The gripper motor of a small robot stands on top of the wrist's yoke, and this part joins the two. Datum: the roll axis and the yoke's top face, with x along the wrist shaft.
- Yoke top: 30 mm in x by 46 in y, with an 18 mm bore and four M3 threads at x ±10, y ±19.
- Motor: gearbox 32 mm across, can 34; a 12 mm boss, 2 high; two M3 threads at x ±13. Its shaft is 18 mm long and must not touch a screw that ends 16 mm below the datum.
- A thrust washer, 15 mm outside, presses up against this part from inside the bore with up to 440 N.
- An in-line plug, 6 × 14 × 7 mm, must be held beside the motor by a cable tie 2.5 × 1 mm.
- The forearm's belts run 62 mm apart on either side.
- 300 a year.

A flat plate is enough: 6061, 46 × 46 × 4 mm, laser-cut, drilled in a jig and anodised.

Anything under 2 mm would let the motor's shaft strike the screw; 4 mm leaves a gap of 2. It also carries the washer's thrust. Across the 38 mm between the screw rows, 440 N gives 4.2 N·m, and with the middle hole and the motor screws' two countersinks taken out the stress is at most 77 MPa.

The middle hole is 12.3 mm, which clears the motor's boss and still leaves the 15 mm washer a rim to press on. The motor's screws come from below, and their heads lie over the yoke, so those holes are countersunk and the plate sits flat.

The plate overhangs the yoke by 8 mm on each side in x. The plug stands on one overhang, and its tie passes through a 3.4 mm hole there and round the plate's edge.

The part in FreeCAD (millimetres):

```python
"""Motor deck."""

import FreeCAD as App
import Part
from FreeCAD import Vector

CLEAR = {2.5: 2.8, 3: 3.4, 4: 4.5, 5: 5.5}
SINK = 2.24  # head of an ISO 10642 screw, in diameters
UP, DOWN = Vector(0, 0, 1), Vector(0, 0, -1)


def countersunk(at, along, size, depth):
    return at, along, CLEAR[size], depth, round(SINK * size, 2)


PLATE = 4  # the cut edges of plates are broken 0.3, or tumbled, before they are coated
GRIP_MOTOR_SCREWS = [(13, 0), (-13, 0)]
MOTOR_BOSS_D = 12
DECK_W, DECK_SCREWS = 46, [(x, y) for x in (10, -10) for y in (19, -19)]
WIRE_PLUG_AT, WIRE_PLUG_SIZE = (20, 16), (6, 14, 7)  # on the deck, for the roll switch
PLUG_TIE_Y = 14
PLUG_TIE_T = 1
PLUG_TIE_HOLE = (WIRE_PLUG_AT[0] - (WIRE_PLUG_SIZE[0] + PLUG_TIE_T) / 2, PLUG_TIE_Y)
DECK_HOLES = [
    *[countersunk(Vector(*spot, 0), UP, 3, PLATE) for spot in GRIP_MOTOR_SCREWS],
    *[(Vector(*spot, PLATE), DOWN, CLEAR[3], PLATE, 0) for spot in [*DECK_SCREWS, PLUG_TIE_HOLE]],
]


def drill(shape, holes):
    for at, along, d, depth, sink in holes:
        shape = shape.cut(Part.makeCylinder(d / 2, depth, at, along))
        if sink:
            shape = shape.cut(Part.makeCone(sink / 2, 0, sink / 2, at, along))
    return shape


deck = Part.makeBox(DECK_W, DECK_W, PLATE, Vector(-DECK_W / 2, -DECK_W / 2, 0))
deck = deck.makeFillet(4, [e for e in deck.Edges if e.BoundBox.ZLength > PLATE / 2])
deck = deck.cut(Part.makeCylinder(MOTOR_BOSS_D / 2 + 0.15, PLATE))
deck = drill(deck, DECK_HOLES)

result = deck
Part.show(result)
```
